- The floor of a delivery robot's upper cargo compartment; it also backs the thin plastic skin around it.
- Datum: the robot's middle, x forward.
- Skin inside at this height: a superellipse of exponent 4, 502 mm long and 437 mm wide, its centre at x -4. A trim band is bonded to the deck's edge.
- Below: four pillars with M6 threads at x -150 and 40, y ±140.
- Above: a cargo liner, 330 mm wide inside, held by M4 screws from above at x -110 and 30, y ±179.
- Door hinges: plain bushes of 8 mm outside diameter at x 150, y ±162.
- A cable loom about 20 mm thick rises at x -206, y 0.
- Payload: 20 kg, possibly all in the middle.
- 100 a year.

One flat plate can carry the cargo, locate the hinges and hold the skin in shape. I cut it by laser from 4 mm aluminium 6061-T6, drill it in a jig so that the hinges line up, and anodise it.

The worst load is 20 kg midway between pillars 280 mm apart. Taking only the 190 mm strip between the front and rear pillars, the moment is 196 x 280 / 4 = 13.7 N m. On 507 mm³ that is 27 MPa, and the strip sags about 1.3 mm. Strength is ample; the thickness serves stiffness and gives the liner's M4 screws more than five turns of thread.

The outline follows the skin's inside with 0.05 mm to spare, so the edge supports the covers and offers a bonding face for the band.

Pillar holes are 6.6 mm. The hinge bushes are pressed in, and a hole that is only drilled comes out too wide to grip them, so I ream theirs to 8 H7. The loom passes through a 30 mm hole behind the cargo liner. Its bare metal edge would chafe the cables while the robot drives, so after anodising I line the hole with plastic edging for 4 mm plate, slotted to bend round so small a hole. With a wall of 2 mm it leaves 26 mm for the loom.

CAD program (build123d, mm):

```python
"""Upper deck."""

import functools
import math
from build123d import *

COVER = 3
BODY_ROWS = [(0, -268, 268, 227), (100, -268, 268, 227), (200, -268, 268, 227), (300, -267, 265, 227), (430, -264, 259, 225), (570, -259, 251, 222),
             (740, -251, 237, 215), (850, -242, 224, 208), (915, -235, 206, 200), (970, -226, 176, 191), (1100, -200, 90, 171)]  # z, rear, front, half width
DECK_T = 4
DECK_Z = (252, 584)
BAY_SCREWS = [(x, s * 179) for x in (-110, 30) for s in (-1, 1)]
TIER_POSTS = [(x, s * 140) for x in (-150, 40) for s in (-1, 1)]
LEAF_AXIS = (150, 162)
RISER_AT = (-206, 0)
X, Y, Z = Vector(1, 0, 0), Vector(0, 1, 0), Vector(0, 0, 1)
AXES = {"X": X, "Y": Y, "Z": Z}
ADD = Mode.ADD
CUT = Mode.SUBTRACT


def across(axis, level):
    """The sketch plane square to an axis. Its coordinates are (y, z), (x, z) or (x, y)."""
    return {"X": Plane.YZ.offset(level), "Y": Plane.XZ.offset(-level), "Z": Plane.XY.offset(level)}[axis]


def on(axis, level, points):
    return [across(axis, level).from_local_coords(tuple(p)) for p in points]


def outline(corners):
    """A face from corners (u, v) or (u, v, radius)."""
    points, stops = [Vector(*c[:2]) for c in corners], []
    for k, (p, c) in enumerate(zip(points, corners)):
        a, b = (points[k - 1] - p).normalized(), (points[(k + 1) % len(points)] - p).normalized()
        r, half = sum(c[2:]), math.radians(a.get_angle(b)) / 2
        stops.append([p + a * (r / math.tan(half)), p + (a + b).normalized() * (r / math.sin(half) - r), p + b * (r / math.tan(half))] if r else [p])
    edges = []
    for here, ahead in zip(stops, stops[1:] + stops[:1]):
        if len(here) == 3:
            edges.append(Edge.make_three_point_arc(*here))
        if (ahead[0] - here[-1]).length > 1e-6:
            edges.append(Edge.make_line(here[-1], ahead[0]))
    return Face(Wire(edges))


def prism(axis, shape, start, end, mode=ADD):
    """Extrudes corners or a sketch along an axis."""
    extrude(across(axis, start) * (outline(shape) if isinstance(shape, list) else shape), amount=end - start, dir=AXES[axis], mode=mode)


def rounds(axis, points, d, start, end, mode=ADD):
    add([Solid.make_cylinder(d / 2, abs(end - start), Plane(p, z_dir=AXES[axis])) for p in on(axis, min(start, end), points)], mode=mode)


def holes(axis, points, d, start, end):
    rounds(axis, points, d, start, end, CUT)


TURNS = [k * math.pi / 24 for k in range(48)]


def row_at(rows, z):
    """The sizes at a height, on a smooth curve through the rows."""
    k = max(0, min(len(rows) - 2, sum(r[0] <= z for r in rows) - 1))
    p, a, b, q = rows[max(k - 1, 0)], rows[k], rows[k + 1], rows[min(k + 2, len(rows) - 1)]
    h = b[0] - a[0]
    t = (z - a[0]) / h
    return [(1 + 2 * t) * (1 - t) ** 2 * a[i] + t * (1 - t) ** 2 * h * (b[i] - p[i]) / (b[0] - p[0])
            + t * t * (3 - 2 * t) * b[i] + t * t * (t - 1) * h * (q[i] - a[i]) / (q[0] - a[0]) for i in range(1, len(a))]


def squircle(turn, rear, front, half, z):
    c, s = math.cos(turn), math.sin(turn)
    r = (c ** 4 + s ** 4) ** -0.25
    return Vector((rear + front) / 2 + (front - rear) / 2 * r * c, half * r * s, z)


def body_skin(turn, z):
    return squircle(turn, *row_at(BODY_ROWS, z), z)


def normal(skin, turn, z):
    return (skin(turn + 0.001, z) - skin(turn - 0.001, z)).cross(skin(turn, z + 0.5) - skin(turn, z - 0.5)).normalized()


def under(skin, turn, z, wall):
    """The point at height z that lies a wall's thickness under the skin."""
    above = z
    for _ in range(3):
        above = z + normal(skin, turn, above).Z * wall
    p = skin(turn, above) - normal(skin, turn, above) * wall
    return Vector(p.X, p.Y, z)


def loop(points):
    return Wire([Edge.make_spline(points, periodic=True, parameters=list(range(len(points) + 1)))])


@functools.cache
def plan(z, wall):
    """The body's section as a sketch."""
    return Face(loop([under(body_skin, t, z, wall) - Z * z for t in TURNS]))


LEAF_AXES = [(LEAF_AXIS[0], s * LEAF_AXIS[1]) for s in (1, -1)]


def deck_holes():
    holes("Z", BAY_SCREWS, 4, -DECK_T, 0)
    holes("Z", LEAF_AXES, 8, -DECK_T, 0)
    holes("Z", [RISER_AT], 30, -DECK_T, 0)  # lined with plastic edging, which leaves 26 for the loom


with BuildPart() as part:
    prism("Z", plan(DECK_Z[1], COVER + 0.05), -DECK_T, 0)
    deck_holes()
    holes("Z", TIER_POSTS, 6.6, -DECK_T, 0)

result = part.part
```
